This part closes the right front edge of a 3U rack unit and takes the rack screw. Heights are from the unit's underside, x from its middle, depth from the front of the case's flange, which is 2 mm thick and ends at x = 238.7. The outer edge belongs at x = 241.3, as the rack standard has it, and the rack post's face lies 10 mm behind the datum.

An M5 captive screw passes at x = 232.55, height 66.3. Its plastic keeper sits behind the flange on pegs and screws at x = 234.5, at heights 72.7 ± 21.3 and 72.7 ± 15.7. Rivets of 3 mm go through the flange at x/height 231.4/122.3, 233/103.2, 231.4/43.6 and 231.4/11.4. The flange also has two slots 3.6 mm wide at x = 233, at heights 15.5 to 24.5 and 108.3 to 118.2, to be reached through 3.6 mm holes at heights 17.3, 22.7 and 116.4 and a 5 mm slot at 110.8. A removable front ends at x = 226, with its face 19 mm forward and its rear rim 1.4 mm forward; what slides in behind it stays within x = 220. Somebody may tug the unit with 100 N. It is in full view, beside black plastic, and 3,000 are needed yearly.

A visible bracket with bends in two directions suits 1.2 mm DC01 sheet, laser-cut, bent and powder-coated black. Laser cutting needs no tool at 3,000 a year and leaves the corners open for the bends.

The plate runs from x = 223.5 to 241.3 and lies on the case's 2 mm flange, which backs it. The four rivets share a 100 N tug on the ear, at about 25 N each if it comes at mid-height. Its outer edge turns back 10 mm, which reaches the post's face and hides the flange and the keeper from the side.

At top and bottom, lips run 17 mm forward. They frame the end of the removable front, start 0.6 mm beside it and stop 2 mm short of its face. The rack screw gets a 5.5 mm hole, and the keeper 3.2 mm holes for its pegs and screws. Three further 3.6 mm holes and a short slot complete the plate. The rivet holes are cut at 3.3 mm, which 0.07 mm of powder on their walls closes to 3.16 mm. Holes of 3.1 mm would close to 2.96 mm, too tight for a 3 mm rivet.

The part in FreeCAD (millimetres):

```python
"""Right ear."""

import FreeCAD as App
import Part
from FreeCAD import Vector

HEIGHT = 132.5
SIDE = 222.5
RIVET_HOLE = 3.3  # 3.16 once powder-coated, for a 3 mm rivet
SIDES = (1, -1)
EAR_T = 1.2
EAR_X, EAR_BACK, EAR_LIP, RACK_SCREW = 482.6 / 2, 10, 17, (465.1 / 2, 66.3)
EAR_RIVETS = [(231.4, 122.3), (233, 103.2), (231.4, 43.6), (231.4, 11.4)]
EAR_HOLES, EAR_SLOT = [(233, 116.4), (233, 22.7), (233, 17.3)], (233, 110.8)
KEEPER_X, KEEPER_Z, KEEPER_SCREW, KEEPER_PEG = 234.5, 72.7, 15.7, 21.3
MAGAZINE_X = (96.8, 226)


def block(x, y, z):
    """Box between the given limits on each axis."""
    return Part.makeBox(x[1] - x[0], y[1] - y[0], z[1] - z[0], Vector(x[0], y[0], z[0]))


def fillet(solid, radius, bend):
    """Round the edges whose midpoints satisfy bend."""
    return solid.makeFillet(radius, [e for e in solid.Edges if bend(e.CenterOfMass)])


root = EAR_X - 2 * EAR_T

# Front plate, bent back along its outer side
z = (3.6, HEIGHT - 3.6)
bend = lambda p: p.x > root and p.y < 1
ear = fillet(block((SIDE + 1, EAR_X), (-EAR_T, EAR_BACK), z), 2 * EAR_T, bend).cut(
    fillet(block((SIDE + 1, EAR_X - EAR_T), (0, EAR_BACK), z), EAR_T, bend)
)

# Lips bent forward at the bottom and top
x = (MAGAZINE_X[1] + 0.6, root - 1.2)
bend = lambda p: p.y > -2 and abs(p.z - HEIGHT / 2) > HEIGHT / 4
lips = fillet(block(x, (-EAR_LIP, 0), (0.6, HEIGHT)), 2 * EAR_T, bend).cut(
    fillet(block(x, (-EAR_LIP, -EAR_T), (0.6 + EAR_T, HEIGHT - EAR_T)), EAR_T, bend)
)
ear = ear.fuse(lips)

# Lip extensions towards the outer side
for low in (0.6, HEIGHT - EAR_T):
    outline = Part.makePolygon([
        Vector(root - 2, -5, low),
        Vector(root - 1.2, -5, low),
        Vector(EAR_X - 1, -8, low),
        Vector(EAR_X - 1, -EAR_LIP, low),
        Vector(root - 2, -EAR_LIP, low),
        Vector(root - 2, -5, low),
    ])
    ear = ear.fuse(Part.Face(outline).extrude(Vector(0, 0, EAR_T)))
ear = ear.removeSplitter()

# Holes through the front plate
keeper = [(KEEPER_X, KEEPER_Z + s * offset) for offset in (KEEPER_PEG, KEEPER_SCREW) for s in SIDES]
front = -2 * EAR_T
for d, places in ((RIVET_HOLE, EAR_RIVETS), (3.6, EAR_HOLES), (3.2, keeper), (5.5, [RACK_SCREW])):
    for px, pz in places:
        ear = ear.cut(Part.makeCylinder(d / 2, 4 * EAR_T, Vector(px, front, pz), Vector(0, 1, 0)))

px, pz = EAR_SLOT
r = 3.6 / 2
h = (5 - 3.6) / 2
a, b = Vector(px + r, front, pz + h), Vector(px - r, front, pz + h)
c, d = Vector(px - r, front, pz - h), Vector(px + r, front, pz - h)
slot = Part.Wire([
    Part.Arc(a, Vector(px, front, pz + h + r), b).toShape(),
    Part.LineSegment(b, c).toShape(),
    Part.Arc(c, Vector(px, front, pz - h - r), d).toShape(),
    Part.LineSegment(d, a).toShape(),
])
ear = ear.cut(Part.Face(slot).extrude(Vector(0, 4 * EAR_T, 0)))

result = ear
Part.show(result)
```
